A 12.5 kg petrol engine stands on this piece inside a mixer's housing.

Datum: the face of an upright mounting plate; distances out from it, widths from the middle.

- Two gussets carry the piece. Their feet lie under it from 70 to 100 mm either side; there the inside bend begins, and the gussets' walls rise at 103. Their ears stand against the mounting plate, 3 mm thick, also from 70 mm outwards.
- Engine: four M8 bolts at 113 and 183 out, ±85. Its feet cover 98 to 198 out, ±100.
- An M8 set screw, 21 out on the middle line, is turned from below. It pushes up on a fixed stop with 600 N and so drives the piece down to tighten a belt.
- The engine shakes with about 1 g at 53 Hz.
- Oil, fuel and water drip on it. We need 2,000 a year.

The hardest load is not the engine, which sits over the gussets' feet, but the set screw: 600 N in the middle of a 140 mm gap between the ears. A flat 3 mm sheet would bow there, so I turn the edge beside the screw up into a lip, 15 mm high overall. With 30 mm of sheet counted in, less the screw's hole, it bends with 21,000 / 162 = 130 MPa, little more than half the yield of S235.

The lip's back stands 3 mm out, flat against the ears, and is welded to them. The sheet is 200 mm wide, so it ends where the gussets' inside bends begin and lies flat on their feet. It runs 203 mm out, just past the engine's feet.

Four 9 mm holes pass the engine's bolts. A 10.5 mm hole takes the pilot of an M8 weld nut for the set screw; 3 mm of sheet would hold little more than two turns of thread.

It is cut by laser, folded once, and coated after welding with the nut plugged.

The model, in CadQuery:

```python
"""Shelf. Welded on the gussets' feet, and by its lip to their ears.

x counts from the mixer's middle, so the mounting plate's face lies at x = SHELF_X, 457 mm;
z = 0 is the underside of the sheet.
"""

import cadquery as cq

FLANGE_X = 450
BACK_T = 2
PLATE_T = 5
SHELF_X = FLANGE_X + BACK_T + PLATE_T
SHELF_T = 3
SHELF_END = 660
SHELF_HALF = 100
SHELF_LIP = 9
ENGINE_BOLTS = [(x, y) for x in (570, 640) for y in (-85, 85)]
TENSION_X = 478
WELD_HOLE = 10.5

edge = SHELF_X + 3 * SHELF_T

# The sheet in section, with its lip bent up at an inside radius of SHELF_T
part = (
    cq.Workplane("XZ")
    .moveTo(SHELF_END, 0)
    .lineTo(edge, 0)
    .tangentArcPoint((-2 * SHELF_T, 2 * SHELF_T), relative=True)
    .line(0, SHELF_LIP)
    .line(SHELF_T, 0)
    .line(0, -SHELF_LIP)
    .tangentArcPoint((SHELF_T, -SHELF_T), relative=True)
    .lineTo(SHELF_END, SHELF_T)
    .close()
    .extrude(SHELF_HALF, both=True)
)

# The lip's free corners
part = part.edges("|X and >Z").fillet(2)

holes = (
    cq.Workplane("XY")
    .pushPoints(ENGINE_BOLTS)
    .circle(4.5)
    .extrude(SHELF_T)
    .pushPoints([(TENSION_X, 0)])
    .circle(WELD_HOLE / 2)
    .extrude(SHELF_T)
)

result = part.cut(holes)
```
